- A leather strap holds down the lid of a jewelry box. A cast eyelet in the strap passes over a lock; this piece sits behind the strap and keeps the eyelet in it.
- Datum: eyelet centre.
- Eyelet: face 24 x 15 mm, slot 14 x 7.5 mm. Its collar, 15.6 x 9.1 mm, reaches through the 2 mm strap.
- Two pins, 1.5 mm in diameter, at (±9.7, 0) are set over behind this piece into heads of 2.3 mm.
- The strap's opening is 15.8 x 9.3 mm, with a slit 22 x 3 mm across it for the pins.
- A lock boss, 13 x 5.5 mm, comes through the slot and must touch only the eyelet.
- The strap pulls 22.5 N along its length, against the collar.
- Touched by hand; 30,000 a year.

The collar takes the strap's pull, so this plate only has to stop the leather from slipping off. Brass sheet 0.3 mm thick is enough, and it does not rust where fingers touch it.

It has the eyelet's own outline, 24 x 15 with 0.8 mm corners, so nothing shows from the front. Above and below the strap's opening it grips a band of leather (15 − 9.3) / 2 = 2.85 mm wide.

The slot is 14.5 x 8, a quarter of a millimetre larger all round than the eyelet's. The boss therefore bears on the casting and never on this thin edge.

The 1.7 mm holes slip over the 1.5 mm pins, and the 2.3 mm heads cover them. The narrowest web, from hole to outer edge, is 1.45 mm, ample for stamping. A compound die cuts everything in one stroke, and tumbling takes off the burrs.

The part in FreeCAD (millimetres):

```python
"""Eyelet plate."""

import FreeCAD as App
import Part
from FreeCAD import Vector

PLAY = 0.5
CORNER_R = 0.8
EYE_W = 24
EYE_H = 15
SLOT_W = 14
SLOT_H = 7.5
PLATE_T = 0.3
RIVET_HOLE = 1.7
EYE_RIVETS = [(-9.7, 0), (9.7, 0)]


def rounded_plate(width, height, radius):
    box = Part.makeBox(width, height, PLATE_T, Vector(-width / 2, -height / 2, 0))
    upright = [e for e in box.Edges if e.BoundBox.ZLength > PLATE_T / 2]
    return box.makeFillet(radius, upright)


slot = rounded_plate(SLOT_W + PLAY, SLOT_H + PLAY, 0.5)

rivets = [
    Part.makeCylinder(RIVET_HOLE / 2, PLATE_T, Vector(x, y, 0))
    for x, y in EYE_RIVETS
]

result = rounded_plate(EYE_W, EYE_H, CORNER_R).cut([slot] + rivets)

Part.show(result)
```
